An outdoor vehicle has a box-shaped chassis with a battery standing in its middle. This part closes the box from below and carries the battery.

- Datum: middle of the chassis, x along the vehicle.
- The end plates' inner faces are at x = ±381 mm; the side plates' outer faces at y = ±170.
- M5 threads face down at (±120, ±165) and (±245, ±165) in the side plates, and at (±80, ±152.5) in four upright bars.
- Two battery guides stand on it, with 5.5 mm holes at (±76, ±120).
- The battery weighs 9.5 kg on a 118 × 312 mm footprint, long side across the vehicle. Allow three times its weight for bumps.
- At most 8 mm may hang below the side plates, fastenings included.
- Stones, wet grass and splashes strike it from below.
- 25 a year.

The floor has to close the box, tie its walls together and hold 9.5 kg over bumps, all within 8 mm of height. A flat plate does this: 762 × 340 × 3 mm, laser cut from 6061-T6 and powder coated against wet and grit. It ends at the end plates and lies flush with the outside of the side plates. Metal on metal lets splashes through, so its seams with all the walls are laid with sealant.

Three times the battery's weight is 280 N. Taken by a 160 mm wide strip that spans 305 mm between the bars, it gives 280 × 305/8 = 10.7 N m, or 44 MPa in 3 mm plate. No ribs or folds are needed.

Sixteen 5.5 mm holes are cut with the outline: twelve for the walls and bars, four for the guides. With M5 button heads 2.75 mm high, less than 6 mm hangs under the side plates.

The part in FreeCAD (millimetres):

```python
"""Floor."""

import FreeCAD as App
import Part
from FreeCAD import Vector

CHASSIS_X = 387
CHASSIS_Y = 170
BAY_X = 80
SIDE_T = 10
END_T = 6
COVER_T = 3
INSIDE_X = CHASSIS_X - END_T
INSIDE_Y = CHASSIS_Y - SIDE_T
SIDE_Y = CHASSIS_Y - SIDE_T / 2
JOINER_T = 15
JOINER_Y = INSIDE_Y - JOINER_T / 2
COVER_XS = (120, 245, 365)
BATTERY = (118, 312, 180)
GUIDE_SCREW_Y = 120
GUIDE_X = BATTERY[0] / 2 + 1
GUIDE_SCREW_X = GUIDE_X + 16
CLEAR = {2.5: 2.9, 3: 3.4, 4: 4.5, 5: 5.5, 6: 6.6, 8: 8.5, 12: 13}
SIDES = (-1, 1)


def corners(dx, dy):
    return [(sx * dx / 2, sy * dy / 2) for sx in SIDES for sy in SIDES]


JOINERS = corners(2 * BAY_X, 2 * JOINER_Y)
FLOOR_SCREWS = [*JOINERS, *(p for x in COVER_XS[:2] for p in corners(2 * x, 2 * SIDE_Y))]
GUIDE_SCREWS = corners(2 * GUIDE_SCREW_X, 2 * GUIDE_SCREW_Y)


def sized(points, d):
    return [(x, y, d) for x, y in points]


size = (2 * INSIDE_X, 2 * CHASSIS_Y)
t = COVER_T
holes = sized(FLOOR_SCREWS + GUIDE_SCREWS, CLEAR[5])

part = Part.makeBox(size[0], size[1], t, Vector(-size[0] / 2, -size[1] / 2, 0))
part = part.cut([Part.makeCylinder(d / 2, t + 2, Vector(x, y, -1)) for x, y, d in holes])

result = part
Part.show(result)
```
